Process gas has to get from a drilled block to a quartz injector, through two pipes that also serve as the pump's way out. So it needs its own line inside them.

Datum is where the pipes' axes cross: y runs along the horizontal pipe toward the furnace, z up the vertical one. Both have a bore of 11.9 and meet in a mitre. The block's seat is a 3.1 hole on y -4, from z 33.5 to 44. The injector lies on the horizontal axis. Its funnel opens 10 wide at y 51 and narrows to a neck of 3.6 bore, from y 61 to 67. The injector comes free whenever the gas fittings are pulled off toward -y, and the line must find it again unseen. Flow is normally up to 200 sccm of argon, oxygen or dilute hydrogen or methane, at low pressure. 200 a year.

I bend this from one length of capillary tube, 3 x 0.5 in stainless 304. A single piece has no joint between block and injector, and the 304 can be brazed into the block.

The upright leg stands on the seat's axis, 4 off the pipe's centre. Its outer side is then 5.5 from that centre, against the pipe's 5.94, so it just clears. It rises to z 44 and fills the seat's 10.5 mm for the braze. The bend has a centre-line radius of 7, over twice the tube's diameter.

The other leg runs on the horizontal axis to y 69, which is 2 past the end of the neck, so a small error in length still leaves the tip through it. There is 0.3 clearance a side in the neck. The funnel's mouth gives 3.5 a side, which lets the tip find its way as the fittings are pushed on.

The part in OpenSCAD (millimetres):

```openscad
// Gas lance. Runs inside riser and elbow, and slips into the injector's neck; the origin is where its two legs cross

$fn = 96;

TUBE_Z = 187;
INJECTOR_Y = -173;
FUNNEL_L = 10;
THROTTLE_L = 6;
THROTTLE_TAPER = 4;
ELBOW_Z = TUBE_Z + 12;
RISER_Y = -224;
MANIFOLD_Z = 231;
LANCE_D = 3;
LANCE_WALL = 0.5;
LANCE_OFF = -4;
LANCE_BEND = 7;
LANCE_SEAT_L = 12;
LANCE_RISE = MANIFOLD_Z + LANCE_SEAT_L - ELBOW_Z;
LANCE_REACH = INJECTOR_Y + FUNNEL_L + THROTTLE_L + THROTTLE_TAPER / 2 - RISER_Y - LANCE_OFF;
eps = 0.01;

// Round bar along both legs and the bend, longer by extra at each end
module bent_bar(d, extra = 0) {
    translate([0, 0, LANCE_BEND - eps])
        cylinder(d = d, h = LANCE_RISE - LANCE_BEND + eps + extra);

    translate([0, LANCE_BEND, LANCE_BEND])
        rotate([90, 0, 90])
            rotate(180)
                rotate_extrude(angle = 90)
                    translate([LANCE_BEND, 0])
                        circle(d = d);

    translate([0, LANCE_BEND - eps, 0])
        rotate([-90, 0, 0])
            cylinder(d = d, h = LANCE_REACH - LANCE_BEND + eps + extra);
}

module lance() {
    difference() {
        bent_bar(LANCE_D);
        bent_bar(LANCE_D - 2 * LANCE_WALL, extra = eps);
    }
}

lance();
```
